Upper shell of a robot's outer arm, over 220 V motors; flame class V0, indoors, 500 a year.

Datum: elbow axis, x rearward, z = 0 at the seam there. Sizes in mm.
- Lower shell: seam falls 5° toward the nose; egg-shaped outline, x −232 to 64, 122 wide. M3 screws come up at (−221, 0), (−102, ±46), (54.5, 0).
- Contents: a 30 wide strap, 88 high from x −77 to −33; under it a motor, 40 wide and 84.5 high from x −72 to −32, whose plugs reach 33 from the middle, up to z 83.
- Tool shaft at x −175: its collar sweeps 33 across and comes down to z 45. The shell must lift off over it. Below the collar a nut 36 across turns, with its top at z 28, and a bumper on it, 26 across, reaches z 35.
- A closing plate, 85 × 53, x −36 to 50, stays on the arm. A cable conduit, 43 across at its fitting, rises through it.
- Control panel, 58 × 40 × 1.5, flush, face centred at (−114.5, 0, 83.5), tilted 22° toward the nose. M3 screws on 49 × 30 clamp the shell to standoffs ending 4 below the face. Parts behind need 43 × 26.

A curved shell 296 mm long, needed 500 times a year, justifies a mould. It is injection moulded in ABS V0 with 2.5 mm walls, which is also what fits between panel and standoffs.

Everything is shaped to leave the mould upward, except the panel's four screw holes, which are drilled afterwards. The panel's recess is tilted 22°, so its sides lean 25° from the panel's normal, and the steepest still has 3° of draft.

At the tool shaft a well 45 mm across sinks into the roof. Its floor has a 35 mm hole that lets the 33 mm collar through, and its underside clears the turning nut by 1 mm. The rear opening, 86 × 54 mm with sides leaning 1°, lifts clear of the closing plate.

The four screws end in heat-set M3 inserts in hollow posts, 7.5 mm across at the seam. Each post has a rib to the wall, 1 mm thick at the seam. The posts are cored above the inserts, which saves thick plastic but doesn't rule out sink marks: draft thickens posts and ribs upward, and where they meet the shell the ribs are up to 2 mm thick and the posts' walls about 2.5 mm, against the 1.5 mm (60% of the shell's wall) that is usual. Shallow marks can show on the visible side, so the mould needs a fine grain there, about 0.02 mm deep, to hide them.

The model, in build123d:

```python
"""Cover. Heights count from the robot's table: the brief's z = 0 lies at 272.5 here. x and y are the brief's."""

import functools
import math
from build123d import *

OUTER_L = 175
QUILL_X = -OUTER_L
CLEAR = {2: 2.4, 3: 3.4, 4: 4.5, 5: 5.5, 6: 6.6, 8: 9}
SHELL_WALL, NOSE_X, TAIL_X, HALF_W, SEAM_Z, SEAM_TILT = 2.5, -232, 64, 61, 272.5, 5
OUTLINE = [(64, 0), (62, 16), (55, 32), (42, 46), (26, 56), (5, 60.5), (-20, 61), (-50, 60), (-85, 57.5), (-120, 54.5), (-150, 51.5), (-175, 48), (-196, 42.5), (-212, 34.5), (-223, 24), (-230, 12), (-232, 0)]
CREASE = [(-232, 263), (-205, 273), (-175, 283), (-135, 294), (-90, 304), (-45, 312), (5, 318), (64, 321)]
CROWN = [(-232, 273), (-218, 290), (-205, 303), (-190, 315), (-165, 330), (-140, 343), (-110, 357), (-80, 366), (-55, 367), (-25, 365), (0, 360), (25, 350), (64, 326)]
RIDGE_W = [(-232, 18), (-175, 28), (-150, 33), (-110, 39), (-40, 43), (64, 43)]
RIDGE_FROM, RIDGE_TO, RIDGE_HALF, RIDGE_TAPER, CAMBER, APEX_X = -217, 24, 43, 0.25, 10, -60
WELL_D, WELL_Z, WELL_HOLE = 45, 304, 35  # the cover lifts over the upper collar
SHELL_FILLET, WELL_ROUND, WELL_ROOT = SHELL_WALL / 2, 2, 0.8  # inside corners of well and pad; the well's rim; the acute corner under it, which stays under two walls thick
SLOT_FROM, SLOT_TO, SLOT_W, SLOT_CORNER = -36, 50, 54, 9  # the cover lifts over the closing plate, and up along the conduit
PAD_X, PAD_Z, PAD_TILT, PAD_L, PAD_W, PAD_FLANK = -114.5, 356, 22, 63, 45, 35
PANEL_L = 58
PANEL_W = 40
PANEL_T = 1.5
PANEL_WINDOW = (46, 29)
PANEL_SCREWS = [(x, y) for x in (-24.5, 24.5) for y in (-15, 15)]
COVER_SCREWS = [(-221, 0, 180), (-102, -46, -90), (-102, 46, 90), (54.5, 0, 0)]  # x, y and the way to the wall; they go up through the lower shell into the cover's inserts
BOSS_D = 7.5
BOSS_L = 75
BOSS_DRAFT = 0.6
BOSS_RIB_L = 14
BOSS_RIB_T = 1
INSERT_D = 4
INSERT_L = 4
BRIDGE_KNEE_Z = 316
UP, DOWN = (Align.CENTER, Align.CENTER, Align.MIN), (Align.CENTER, Align.CENTER, Align.MAX)


def sin(degrees):
    return math.sin(math.radians(degrees))


def cos(degrees):
    return math.cos(math.radians(degrees))


def tan(degrees):
    return math.tan(math.radians(degrees))


def drill(diameter, depth):
    Cylinder(diameter / 2, depth, align=DOWN, mode=Mode.SUBTRACT)


PAD = Plane((PAD_X, 0, PAD_Z), x_dir=(cos(PAD_TILT), 0, sin(PAD_TILT)), z_dir=(-sin(PAD_TILT), 0, cos(PAD_TILT)))
SEAM = Plane((0, 0, SEAM_Z), x_dir=(cos(SEAM_TILT), 0, sin(SEAM_TILT)), z_dir=(-sin(SEAM_TILT), 0, cos(SEAM_TILT)))
PANEL_SEAT = PAD.offset(-PANEL_T)


def along(line, x):
    """The value at x of a smooth line through (x, value) points, which never overshoots them."""
    k = min(max(sum(x >= a for a, _ in line) - 1, 0), len(line) - 2)
    (x0, v0), (x1, v1) = line[k], line[k + 1]
    rates = [(d - b) / (c - a) for (a, b), (c, d) in zip(line, line[1:])]
    pairs = [(rates[max(i - 1, 0)], rates[min(i, len(rates) - 1)]) for i in (k, k + 1)]
    s0, s1 = [2 * p * q / (p + q) * (x1 - x0) if p * q > 0 else 0 for p, q in pairs]
    t = (x - x0) / (x1 - x0)
    return (1 + 2 * t) * (1 - t) ** 2 * v0 + t * (1 - t) ** 2 * s0 + t * t * (3 - 2 * t) * v1 + t * t * (t - 1) * s1


def seam_z(x, y=0):
    return SEAM_Z + x * tan(SEAM_TILT)


def roof_z(x, y):
    return along(CROWN, x) - CAMBER * (y / along(RIDGE_W, x)) ** 2


def ring(nose, tail, half, height, taper=0):
    """Half the outline, stretched from nose to tail, narrowed toward the nose by taper, at height(x, y)."""
    shares = [((x - NOSE_X) / (TAIL_X - NOSE_X), y / HALF_W) for x, y in OUTLINE]
    spots = [(nose + u * (tail - nose), v * half * (1 - taper * (1 - u) ** 2)) for u, v in shares]
    return [Vector(x, y, height(x, y)) for x, y in spots]


def between(a, b, share):
    return [p + (q - p) * share for p, q in zip(a, b)]


def skin(rings, wall=0):
    """A smooth solid through rings that start at the seam. With wall: the room inside it, which runs past the seam."""
    for _ in range(2):
        cut = [between(a, b, share) for a, b in zip(rings, rings[1:]) for share in (0.25, 0.75)]
        rings = [rings[0], *cut[1:-1], rings[-1]]
    way = 1 if rings[-1][0].Z > rings[0][0].Z else -1
    if wall:
        inner = []
        for i, row in enumerate(rings):
            below, above = rings[max(i - 1, 0)], rings[min(i + 1, len(rings) - 1)]
            wide = [Vector(row[1].X, -row[1].Y, row[1].Z), *row, Vector(row[-2].X, -row[-2].Y, row[-2].Z)]
            tangents = [(wide[j + 2] - p).normalized() + (p - wide[j]).normalized() for j, p in enumerate(row)]
            inner.append([p - t.cross(a - b).normalized() * wall * way for p, t, a, b in zip(row, tangents, above, below)])
        inner[0] = [Vector(p.X, p.Y, seam_z(p.X) - way) for p in inner[0]]
        inner[-1] = [p - Vector(0, 0, way * wall) for p in rings[-1]]
        rings = inner
    steps = [0]
    for a, b in zip(OUTLINE, OUTLINE[1:]):
        steps.append(steps[-1] + math.dist(a, b))
    wires = []
    for row in rings:
        ends = [Vector(0, row[1].Y / steps[1], 0), Vector(0, -row[-2].Y / (steps[-1] - steps[-2]), 0)]
        half = Edge.make_spline(row, ends, parameters=steps, scale=False)
        wires.append(Wire([half, half.mirror(Plane.XZ)]))
    return Solid.make_loft(wires)


def cover_rings():
    """From the seam up the flank to the crease, over a ledge and a hollow side to the ridge, and across the roof."""
    foot = ring(NOSE_X, TAIL_X, HALF_W, seam_z)
    crease = ring(NOSE_X + 1, TAIL_X - 1.5, HALF_W - 1.5, lambda x, y: along(CREASE, x))
    ledge = ring(NOSE_X + 3, TAIL_X - 8, HALF_W - 7.5, lambda x, y: along(CREASE, x) + 5)
    ridge = ring(RIDGE_FROM, RIDGE_TO, RIDGE_HALF, roof_z, RIDGE_TAPER)
    roof = [ring(APEX_X + (RIDGE_FROM - APEX_X) * s, APEX_X + (RIDGE_TO - APEX_X) * s, RIDGE_HALF * s, roof_z, RIDGE_TAPER) for s in (0.9, 0.65, 0.4, 0.15)]
    apex = ring(APEX_X - 4, APEX_X + 2, 1, lambda x, y: along(CROWN, APEX_X))
    return [foot, between(foot, crease, 0.5), between(foot, crease, 0.88), crease, ledge, between(ledge, ridge, 0.2), between(ledge, ridge, 0.8), ridge, *roof, apex]


def frustum(plane, length, width, radius, height, lean):
    """A rounded block on a plane; its sides lean out by lean as they leave the plane."""
    with BuildPart() as block:
        for rise in (0, height):
            grow = abs(rise) * tan(lean)
            with BuildSketch(plane.offset(rise)):
                RectangleRounded(length + 2 * grow, width + 2 * grow, radius + grow)
        loft(ruled=True)
    return block.part


def funnel(x, y, z, diameter, height, lean):
    """A cone with this diameter at z that widens by lean over height, upward or downward."""
    with BuildPart() as cone:
        with Locations(Location((x, y, z), (180 * (height < 0), 0, 0))):
            Cone(diameter / 2, diameter / 2 + abs(height) * tan(lean), abs(height), align=UP)
    return cone.part


def screw_post(x, y, way, diameter, height):
    """A post that runs from the seam up or down to the shell, with a rib to the wall."""
    z, heading = seam_z(x) - math.copysign(2, height), Vector(cos(way), sin(way))
    with BuildPart() as post:
        add(funnel(x, y, z, diameter, height, BOSS_DRAFT))
        add(frustum(Plane(Vector(x, y, z) + heading * BOSS_RIB_L / 2, x_dir=heading), BOSS_RIB_L, BOSS_RIB_T, 0.3, height, BOSS_DRAFT))
        split(bisect_by=SEAM, keep=Keep.TOP if height > 0 else Keep.BOTTOM)
    return post.part


def cover_boss(x, y, way):
    """A hollow post: the insert's seat, and a tapered core from there to the shell."""
    with BuildPart() as boss:
        add(screw_post(x, y, way, BOSS_D, BOSS_L))
        with Locations((x, y, seam_z(x) + INSERT_L + 1.5)):
            drill(INSERT_D, INSERT_L + 3)
            Cone(INSERT_D / 2, INSERT_D / 2 - BOSS_L * tan(BOSS_DRAFT), BOSS_L, align=UP, mode=Mode.SUBTRACT)
    return boss.part


def cover_slot(gap=0):
    floor = Plane(((SLOT_FROM + SLOT_TO) / 2, 0, BRIDGE_KNEE_Z + 2))
    return frustum(floor, SLOT_TO - SLOT_FROM - 2 * gap, SLOT_W - 2 * gap, SLOT_CORNER - gap, 60, 1)


@functools.cache
def cover_forms():
    """The cover's outside, the room in it, and the openings through it."""
    lean = PAD_TILT + 3
    with BuildPart() as outside:
        add(skin(cover_rings()))
        add(frustum(PAD, PAD_L, PAD_W, 6, -16, PAD_FLANK))
        add(frustum(PANEL_SEAT, PANEL_L + 0.4, PANEL_W + 0.4, 3.7, 5, lean), mode=Mode.SUBTRACT)
        add(funnel(QUILL_X, 0, WELL_Z, WELL_D, 50, 2), mode=Mode.SUBTRACT)
        fillet(outside.edges(Select.NEW), WELL_ROUND)
        fillet(outside.edges().filter_by(GeomType.CIRCLE).sort_by(Axis.Z)[0], SHELL_FILLET)
    with BuildPart() as under_pad:
        add(frustum(PANEL_SEAT.offset(-SHELL_WALL), PAD_L - 1, PAD_W - 1, 5.5, -14, PAD_FLANK))
        fillet(under_pad.faces().sort_by(Axis(PAD.origin, PAD.z_dir))[-1].edges(), SHELL_FILLET)
    with BuildPart() as room:
        add(skin(cover_rings(), SHELL_WALL))
        add(under_pad.part)
        add(funnel(QUILL_X, 0, WELL_Z - SHELL_WALL, WELL_D + 2 * SHELL_WALL, 50, 2), mode=Mode.SUBTRACT)
        fillet(room.edges(Select.NEW), WELL_ROOT)
        add([cover_boss(*spot) for spot in COVER_SCREWS], mode=Mode.SUBTRACT)
    openings = [cover_slot(), frustum(PANEL_SEAT.offset(-SHELL_WALL - 0.5), *(v - 2.8 for v in PANEL_WINDOW), 6.6, 4, lean), funnel(QUILL_X, 0, WELL_Z - SHELL_WALL - 0.5, WELL_HOLE, 4, 3)]
    return outside.part, room.part, openings


outside, room, openings = cover_forms()
with BuildPart() as cover:
    add(outside)
    add([room, *openings], mode=Mode.SUBTRACT)
    with Locations([PANEL_SEAT * Pos(x, y) for x, y in PANEL_SCREWS]):
        drill(CLEAR[3], SHELL_WALL + 0.5)

result = cover.part
```
